Between the wheels of a small amphibious vehicle, a removable side skirt hangs from the deck, and its lower part needs a firm point to screw to. The stay provides it. Measure outward from the vehicle's middle plane and down from the deck's underside. A girder under the deck has its outer face 450 mm out, and the deck's folded edge begins 938 mm out. The skirt's screw point is on a small horizontal tab that reaches from 898 to 968 mm out, with its top 407 mm down.

On one side a guard wall stands 870 to 875 mm out, and its top is 192 mm down. Someone leaning on the skirt may push the tab inward with 300 N. We make 50 a year.

A push at the tab bends the stay in one plane, so a flat plate standing in that plane is enough. It is laser-cut from 3 mm 5052 aluminium and welded along the deck and to the girder.

The plate is an arm along the deck with a leg at its outer end. The arm deepens from 45 mm at the girder to 170 mm near the guard, as the leg's root needs. Its lower edge passes above the guard wall, and the leg comes down outside it, so one shape serves both sides of the vehicle. The leg is 50 mm wide where it leaves the arm and 40 mm at the tab. At 300 N the root sees 300 × 207 = 62 N m, which gives 50 MPa. The leg stops at 938 out, which leaves the tab's outer end free for the skirt's screw.

CAD program (CadQuery, mm):

```python
"""Skirt stay. x runs outward from the vehicle's middle plane, y up from the ground; the deck's underside is at y = 1237."""

from math import radians, tan
import cadquery as cq

SKIN = 3
PLATE = 5
HALF_WIDTH = 985
DECK_Z = 1240
DECK_SLOPE = 1.06
EDGE_X = 938
CLEAT_HOLE = 24
TAB = (70, 36)
TAB_HOLE = 18
STAY_FOOT = 830
FLANGE_X = 450
GUARD_WALL_X = 870


def deck_z(y):
    return DECK_Z + y * tan(radians(DECK_SLOPE))


SUNK_IN = HALF_WIDTH - 2 * SKIN - PLATE

top, heel = deck_z(-SKIN / 2) - SKIN, SUNK_IN - CLEAT_HOLE + TAB_HOLE - TAB[0]
stay = (
    cq.Workplane("XY")
    .polyline([
        (FLANGE_X, top - 45),
        (GUARD_WALL_X - 10, top - 170),
        (heel - 10, top - 200),
        (heel, STAY_FOOT),
        (EDGE_X, STAY_FOOT),
        (EDGE_X, top),
        (FLANGE_X, top),
    ])
    .close()
    .extrude(SKIN / 2, both=True)
)

result = stay
```
